This is the back of a ring lamp, 255 mm outside and 199 inside, and it carries everything else. Datum: ring centre, with the LED boards' underside at z = 0 and forward positive.

- Three arc boards, 16 mm wide at radius 113.5; 2.2 mm tapping screws every 60°, the first 30° from the bottom.
- Front cover, the diffuser, meeting at z = 6.5. Its outer tongue has radius 125.3, is 3.8 deep and carries eight 0.8 mm barbs. Its inner skirt runs from radius 99.5 to 101. Its tab over the stand's mount is hollow for 4 mm above the seam. Two 2.4 mm pegs stand at x = ±9.3, 130.3 below centre, and only stop it turning.
- Stand: a 1/4-20 stud enters upward, 134.5 below centre, normally 5.5 mm deep; misused, up to 13.5.
- Phone arm: a 1/4-20 stud enters downward, 94 below centre, 6 mm deep.
- Lead bush: neck 8.2 × 9.6 through a 2 mm wall, 113.5 below centre, at the back. Its flange inside is 9.8 across, 14 long and 2 thick. The bush at the lead's other end, with a flange of 7.6 × 9, goes through the hole first.

Loads: 50 N on top, 0.8 N·m at the stand. 200,000 a year.

A large hollow ring with many small seats calls for one injection moulding; ABS is tough enough for indoor use. The section is a trough with a 2 mm floor and walls of 2 to 2.4 mm, thinner where the outer rim is rebated for the cover's tongue.

Both studs lie on one line, so a single 8 mm bore serves both mounts and one side pin forms it. Heat-set brass inserts take the threads. The lower one has a closed end, which stops a stud that goes in too far.

Around the bore, a boss 28 mm wide runs on across the back as a hollow spine, and four ribs tie it to the arm's ledge. The bending from the stand enters the ring there. The bush's hole lies in the spine's back wall.

Six posts carry the boards. The outer rim has a groove for the barbs, interrupted for 32° at the boss, where the rim is too stiff to spring off the mould. The peg slots are 3.6 mm long toward the centre, so the rims alone locate the cover.

The model, in CadQuery:

```python
"""Rear shell."""

from math import cos, radians, sin, tan
import cadquery as cq

INSERT_HOLE = 8
RING_R, BAND = 113.5, 28
SEAM = 6.5
BACK = -8.5
SHELL_WALL, DIFFUSER_WALL = 2, 1.5
SHELL_HALF = 13.8
ROOM_HALF = 11.4
TONGUE = 11.8
TONGUE_H = 3.8
CATCH = 1.1
BARB = 0.8
BEAD_BREAK = 32  # degrees without a bead, at the boss
BOSS_W = 28
BOSS_Y = -134.5
LEDGE_Y = -94
LEDGE_W, LEDGE_CORE_X, LEDGE_CORE_W, BOSS_CORE_LEN = 84, 16.5, 20, 6
SPINE_BACK, SPINE_LEN, SPINE_RIB_XS, GUSSET = -13, 26, (-12.7, -6.1, 6.1, 12.7), 2.4
PEG_D, PEG_X, PEG_Y, PEG_SLOT = 2.4, 9.3, -130.3, 3.6
SPRUE_D, SPRUE_H = 3.6, 2
ARCS = 3
ARC_W = 16
POST_ANGLE = 30
POST_D = 4.8
PILOT_D = 1.75
FLANGE_W = 9
FLANGE_H = 7.6
FLANGE_PLAY = 0.3
LAMP_HOLE = FLANGE_H + 2 * FLANGE_PLAY, FLANGE_W + 2 * FLANGE_PLAY  # the bush at the lead's other end is threaded through it


def level(z):
    return cq.Workplane("XY", origin=(0, 0, z))


def turned(*corners, arc=360):
    """A solid about z from corners (r, z)."""
    return cq.Workplane("XZ").polyline(corners).close().revolve(arc, (0, 0, 0), (0, 1, 0))


def drafted(width, length, top, bottom, draft, corner=0):
    """A block about z that narrows from the top down; a negative draft widens it."""
    inset = (top - bottom) * tan(radians(draft))
    upper = cq.Sketch().rect(width, length)
    lower = cq.Sketch().rect(width - 2 * inset, length - 2 * inset)
    if corner:
        upper = upper.vertices().fillet(corner)
        lower = lower.vertices().fillet(corner - inset)
    return (
        cq.Workplane("XY")
        .placeSketch(upper.moved(cq.Location((0, 0, top))), lower.moved(cq.Location((0, 0, bottom))))
        .loft()
    )


def at_rim(side, *corners):
    """Corners at the ring's outer (1) or inner (-1) rim, from the middle of the band and the seam."""
    return [(RING_R + side * h, SEAM + z) for h, z in corners]


def round_the_ring(angle, r=RING_R):
    """The point at an angle from the bottom of the ring."""
    return r * sin(radians(angle)), -r * cos(radians(angle))


ARC_TURNS = [360 / ARCS * i for i in range(ARCS)]
POSTS = [round_the_ring(turn + side * POST_ANGLE) for turn in ARC_TURNS for side in (-1, 1)]
PEGS = [(-PEG_X, PEG_Y), (PEG_X, PEG_Y)]
SKIRT = BAND / 2 - DIFFUSER_WALL


def trough(half, bottom, draft, corner):
    """A ring that narrows from the seam down to a rounded bottom."""
    low = (half - (SEAM - bottom) * tan(radians(draft)), bottom - SEAM)
    ring = turned(*at_rim(1, low, (half, 0)), *at_rim(-1, (half, 0), low))
    return ring.edges("<Z").fillet(corner)


outside, floor = trough(SHELL_HALF, BACK, 3.5, 6), BACK + SHELL_WALL

# boss and ledge, cored from behind; the boss runs on across the back as a spine
boss_len = SPINE_LEN / 2 - RING_R - BOSS_Y
boss = drafted(BOSS_W, boss_len, SEAM, SPINE_BACK, 0.6, corner=1).translate((0, BOSS_Y + boss_len / 2, 0))
ledge = drafted(LEDGE_W, 11, SEAM, -SEAM, 0.6).translate((0, LEDGE_Y - 11 / 2, 0))
spine_core = (
    level(SPINE_BACK)
    .center(0, BOSS_Y + 1.9 + (BOSS_CORE_LEN + 0.3) / 2)
    .rect(BOSS_W - 3.4, BOSS_CORE_LEN + 0.3)
    .extrude(floor - SPINE_BACK, taper=0.6)
)
cores = (
    level(floor)
    .pushPoints([(x, BOSS_Y + 2 + BOSS_CORE_LEN / 2) for x in (-PEG_X, PEG_X)])
    .rect(5.6, BOSS_CORE_LEN)
    .pushPoints([(x, LEDGE_Y - 1.5 - 5 / 2) for x in (-LEDGE_CORE_X, LEDGE_CORE_X)])
    .rect(LEDGE_CORE_W, 5)
    .extrude(SEAM - SHELL_WALL - floor, taper=0.8)
)
lugs = boss.union(ledge).cut(spine_core).cut(cores)

# they tie the boss to the ledge under the board, and rise beside it
rib = drafted(SHELL_WALL - 0.2, SPINE_LEN - 1.5, GUSSET, SPINE_BACK + 1, -0.5).val()
low, high = (ARC_W / 2 + 0.4, -SEAM), (ARC_W / 2 + 0.4 + SEAM, 0)
ribs = (
    cq.Workplane("XY")
    .pushPoints([(x, -RING_R) for x in SPINE_RIB_XS])
    .eachpoint(lambda loc: rib.moved(loc))
    .combine()
    .cut(turned(*at_rim(1, low, high), *at_rim(-1, high, low)))
)

shell = outside.union(lugs).cut(trough(ROOM_HALF, floor, 2, 4))

# the spine's hollow
hollow = drafted(BOSS_W - 2 * SHELL_WALL, SPINE_LEN - 5, 0, SPINE_BACK + SHELL_WALL, 0.6)
shell = shell.cut(hollow.translate((0, -RING_R, 0))).union(ribs)

# lip inside the diffuser's inner skirt
shell = shell.union(turned(*at_rim(-1, (ROOM_HALF, 0), (SKIRT - 0.1, 0), (SKIRT - 0.2, 2), (ROOM_HALF + 0.05, 2))))

bead = TONGUE + 0.1  # rebate for the diffuser's tongue
shell = shell.cut(
    turned(*at_rim(1, (0, 0), (bead + 0.3, 0), (bead, -0.6), (bead - 0.04, -TONGUE_H - 0.3), (0, -TONGUE_H - 0.3)))
)

# groove for its barbs, only where the rim is thin and free to spring off the core
groove = turned(
    *at_rim(1, (bead - 0.1, -CATCH), (bead + BARB, -CATCH - 0.1 - BARB), (bead + BARB, -2.8), (bead - 0.1, -TONGUE_H - 0.25)),
    arc=360 - BEAD_BREAK,
)
shell = shell.cut(groove.rotate((0, 0, 0), (0, 0, 1), BEAD_BREAK / 2 - 90))

# posts for the arcs, ribs under their ends
post_h = 1 - floor
post = cq.Solid.makeCone(POST_D / 2 + post_h * tan(radians(0.5)), POST_D / 2, post_h, cq.Vector(0, 0, -post_h))
arc_rib = drafted(ARC_W - 2, 1.3, 0, -post_h, -0.5).val()
shell = (
    shell.union(cq.Workplane("XY").pushPoints(POSTS).eachpoint(lambda loc: post.moved(loc)))
    .union(cq.Workplane("XY").polarArray(RING_R, 90, 360, ARCS).eachpoint(lambda loc: arc_rib.moved(loc)))
    .cut(level(0).pushPoints(POSTS).circle(PILOT_D / 2).extrude(floor))
)

# one bore for both inserts
shell = shell.cut(cq.Workplane("XZ", origin=(0, BOSS_Y, 0)).circle(INSERT_HOLE / 2).extrude(BOSS_Y - LEDGE_Y))

# slots: the rims centre the diffuser, and its pegs only keep it from turning
shell = shell.cut(level(SEAM).pushPoints(PEGS).slot2D(PEG_SLOT, PEG_D + 0.2, 90).extrude(-SHELL_WALL))

# stub of the sprue, in the hollow of the diffuser's tab
shell = shell.union(
    cq.Workplane(obj=cq.Solid.makeCone(SPRUE_D / 2, SPRUE_D / 2 - 0.05, SPRUE_H, cq.Vector(0, PEG_Y, SEAM)))
)

# four-sided, so that the lead can't turn
bush_hole = level(SPINE_BACK).center(0, -RING_R).rect(*LAMP_HOLE).extrude(SHELL_WALL).edges("|Z").fillet(0.8)

result = shell.cut(bush_hole)
```
